- Function: passes the torque of a servo's second wheel to the third.
- It turns on a fixed 2 mm m6 steel pin, between a boss (height 0, the datum) and a brass thrust face at 5.4 mm.
- Second wheel's hub: heights 0.2 to 2.5. Its hole is a 3.4 mm bore with spaces for 10 teeth of module 0.4, 3.88 across the tips.
- Third wheel: 35 teeth, module 0.4, 20°, shift -0.4, heights 3.2 to 5.2, centre distance 9 mm. Reduction 35 : 10.
- Stall torque 0.24 N m, for up to a second at a time; 920 rpm unloaded; greased.
- The shop cannot lap or grind bores under 3 mm after heat treatment.
- 200,000 a year.

Stall puts 0.24 / 0.002 = 120 N on one small tooth. Over the mating 2 mm face that is 120 / (2 x 0.4) = 150 MPa before the form factor, and roughly 500 MPa at the root. I choose case-hardening steel 16MnCr5 at 60 HRC: a hard skin for the flanks over a tough core.

The ten teeth have a shift of +0.4, which all but removes undercut. Tips are 5.12 across and roots 3.32. The rim over the bore is 0.65 mm, which adds to the root stress, so this is a part to test at stall.

Over the lowest 2.4 mm the teeth are turned down to 3.9 and pressed into the hub with 0.02 of grip. The remaining 2.8 mm drive the third wheel.

The bore is reamed to 2.03 before hardening. It cannot be corrected afterwards. An m6 pin is 2.002 to 2.008, so the play is 0.022 to 0.028, and it also has to absorb distortion.

The model, in CadQuery:

```python
"""Second pinion. z = 0 is its lower end, 0.1 above the boss."""

from math import acos, cos, degrees, pi, radians, sin, tan
import cadquery as cq

PRESSURE_ANGLE = 20
SHIFT = 0.4
MODULE = 0.4
COUNT = 10

# Levels are (from, to), on a scale that has the boss's face at 32.3.
# The hub's include its hollow lower part, which surrounds the boss.
hub_z = (28.2, 34.8)
pinion_z = (32.4, 37.6)
spigot_d = 3.9

PIN_D = 2
PIN_PLAY = 0.03
GEAR_BORE = PIN_D + PIN_PLAY

pitch_r = MODULE * COUNT / 2
tip_r = pitch_r + MODULE * (1 + SHIFT)
root_r = tip_r - 2.25 * MODULE
pressure = radians(PRESSURE_ANGLE)
base_r = pitch_r * cos(pressure)
pitch = 360 / COUNT


def polar(r, angle):
    return r * cos(radians(angle)), r * sin(radians(angle))


def half(r):
    """Half the angle that a tooth takes up at radius r."""
    roll = acos(min(base_r / r, 1))
    thick = pi / 2 + 2 * SHIFT * tan(pressure)
    return degrees(thick / COUNT + tan(pressure) - pressure - tan(roll) + roll)


def tooth_outline():
    """Involute teeth, one of them centred on +x."""
    radii = [base_r + (tip_r - base_r) * (k / 4) ** 1.5 for k in range(5)]
    foot = half(base_r)
    outline = cq.Workplane("XY").moveTo(*polar(root_r, -foot))
    for k in range(COUNT):
        middle = k * pitch
        rising = [polar(r, middle - half(r)) for r in radii]
        falling = [polar(r, middle + half(r)) for r in reversed(radii)]
        outline = (
            outline.lineTo(*rising[0])
            .spline(rising[1:], includeCurrent=True)
            .threePointArc(polar(tip_r, middle), falling[0])
            .spline(falling[1:], includeCurrent=True)
            .lineTo(*polar(root_r, middle + foot))
            .threePointArc(polar(root_r, middle + pitch / 2), polar(root_r, middle + pitch - foot))
        )
    return outline.close()


# The cut-down teeth go through the wheel's hub
spigot = (
    cq.Workplane("XY")
    .circle(tip_r + 1)
    .circle(spigot_d / 2)
    .extrude(hub_z[1] - pinion_z[0])
)

pinion = (
    tooth_outline()
    .moveTo(0, 0)
    .circle(GEAR_BORE / 2)
    .extrude(pinion_z[1] - pinion_z[0])
    .cut(spigot)
)

result = pinion
```
